- First gear of a small rotor drive, on the motor's own shaft.
- Datum: the motor's front face, on the shaft axis, distances in mm.
- Shaft: 1.0 across, knurled, ending at 3.1; the motor's nose ends at 0.5.
- Mate: an acetal crown gear with 22 teeth, module 0.3, 20° pressure angle. Its axis crosses the shaft at right angles at 5.0.
- The crown's teeth lie from 1.1 to 1.8 along the shaft; their tips are 1.12 from the shaft axis and their roots 1.8. Its hub surface is at 3.45. That is the crown at rest; in flight, lift carries it 0.2 further from the shaft axis.
- Reduction wanted: 22 to 9.
- Torque up to 1.35 mN m, and 3.8 mN m for up to 20 ms when the propeller is blocked; speed up to about 46,000 rpm, a trace of grease.
- 400,000 a year, four to a drone.

At 400,000 a year a moulded pinion is cheaper than a cut one, and the tooth load allows it: 1.35 mN m / 1.35 mm pitch radius = 1.0 N. A blocked propeller makes it 3.8 / 1.35 = 2.8 N for a moment. Even if all of that torque acts at a tooth's tip, as 3.8 / 1.7 = 2.2 N, 0.65 above a root 0.44 thick and spread over some 1.7 of its length, the root sees 6 x 2.2 x 0.65 / (1.7 x 0.44²) = 26 MPa; moist PA6 yields at about 45. That is the motor's pull alone. A blade that strikes at full speed must also stop the armature: some 0.5 g of coil at radius 2.6 makes 3.4 g mm², and to halt it from 46,000 rpm (4,800 rad/s) within 1 ms takes 3.4 x 4,800 / 0.001 = 16 million g mm²/s², or 16 mN m, which would overload the tooth. Whether the blade gives way or the propeller slips on its shaft soon enough to spare the teeth is open, and must be tried on a running arm. I choose PA6 because it runs better on acetal than acetal on itself.

The nine teeth are shifted outward by a quarter module, which thickens them at the pitch circle from 0.47 to 0.53 mm. Their tips reach radius 1.7 and clear the crown's roots by 0.1. The roots lie at 1.05, clear of the crown's tips by 0.07, and leave 0.55 of wall round the bore. In flight both gaps grow by 0.2, and the teeth still overlap by 1.7 - 1.32 = 0.38.

The bore is 0.99, pressed on the knurl, with a 0.2 chamfer to start it. Moulded, it may stray by 0.03 and come out at 1.02, loose on a plain 1.0 shaft, so the hold rests on the knurl's ridges: the motor must be ordered with at least 1.05 across them. The gear is 2.4 long, more than the mesh needs, for grip. Pressed flush with the shaft's end it spans 0.7 to 3.1, clear of the motor's nose and the hub.

CAD program (FreeCAD, mm):

```python
"""Pinion. It is pressed on until the ram meets the end of the motor's shaft.

z = 0 is its end toward the motor, 0.7 from the motor's front face.
"""

import math
import FreeCAD as App
import Part
from FreeCAD import Vector

RIB_DRAFT = 0.5
LEAD_IN = 0.3  # chamfer at the mouth of a fit and on the end that enters it
MOTOR_SHAFT = 1.0
MODULE = 0.3
PINION_TEETH = 9
PRESSURE_ANGLE = 20
PINION_SHIFT, PINION_TIP, PINION_ROOT, PINION_LENGTH, PINION_LEAD_IN = 0.25, 1.7, 1.05, 2.4, 0.2
KNURL_BORE = 0.02


def stud(x, y, d, start, to, draft=RIB_DRAFT):
    """A drafted round boss or core pin, d across where it starts."""
    taper = abs(to - start) * math.tan(math.radians(draft))
    return Part.makeCone(d / 2, d / 2 - taper, abs(to - start), Vector(x, y, start), Vector(0, 0, to - start))


def lead_in(x, y, d, z, way, size=LEAD_IN):
    """The chamfer at the mouth of a bore that runs from z up (1) or down (-1)."""
    return stud(x, y, d + 2 * size, z, z + way * (size + 0.1), 45)


def polar(radius, angle):
    return App.Rotation(Vector(0, 0, 1), angle).multVec(Vector(radius, 0, 0))


def flank_angle(radius):
    """Half the angle that a pinion tooth fills at a radius, before backlash."""
    pressure = math.radians(PRESSURE_ANGLE)
    base = MODULE * PINION_TEETH / 2 * math.cos(pressure)
    local = math.acos(min(base / radius, 1))
    at_pitch = (math.pi / 2 + 2 * PINION_SHIFT * math.tan(pressure)) / PINION_TEETH
    return at_pitch + (math.tan(pressure) - pressure) - (math.tan(local) - local)


base = MODULE * PINION_TEETH / 2 * math.cos(math.radians(PRESSURE_ANGLE))
radii = (PINION_ROOT, base, (base + PINION_TIP) / 2, PINION_TIP)
edges = []
for i in range(PINION_TEETH):
    middle, step = i * 360 / PINION_TEETH, 360 / PINION_TEETH
    rising, falling = ([polar(r, middle + way * math.degrees(flank_angle(r))) for r in radii] for way in (-1, 1))
    following = App.Rotation(Vector(0, 0, 1), step).multVec(rising[0])
    edges += [
        Part.LineSegment(rising[0], rising[1]).toShape(),
        Part.Arc(rising[1], rising[2], rising[3]).toShape(),
        Part.LineSegment(rising[3], falling[3]).toShape(),
        Part.Arc(falling[3], falling[2], falling[1]).toShape(),
        Part.LineSegment(falling[1], falling[0]).toShape(),
        Part.LineSegment(falling[0], following).toShape(),
    ]
pinion = Part.Face(Part.Wire(edges)).extrude(Vector(0, 0, PINION_LENGTH))
pinion = pinion.cut(Part.makeCylinder((MOTOR_SHAFT - KNURL_BORE / 2) / 2, PINION_LENGTH))
pinion = pinion.cut(lead_in(0, 0, MOTOR_SHAFT, 0, 1, PINION_LEAD_IN))

result = pinion
Part.show(result)
```
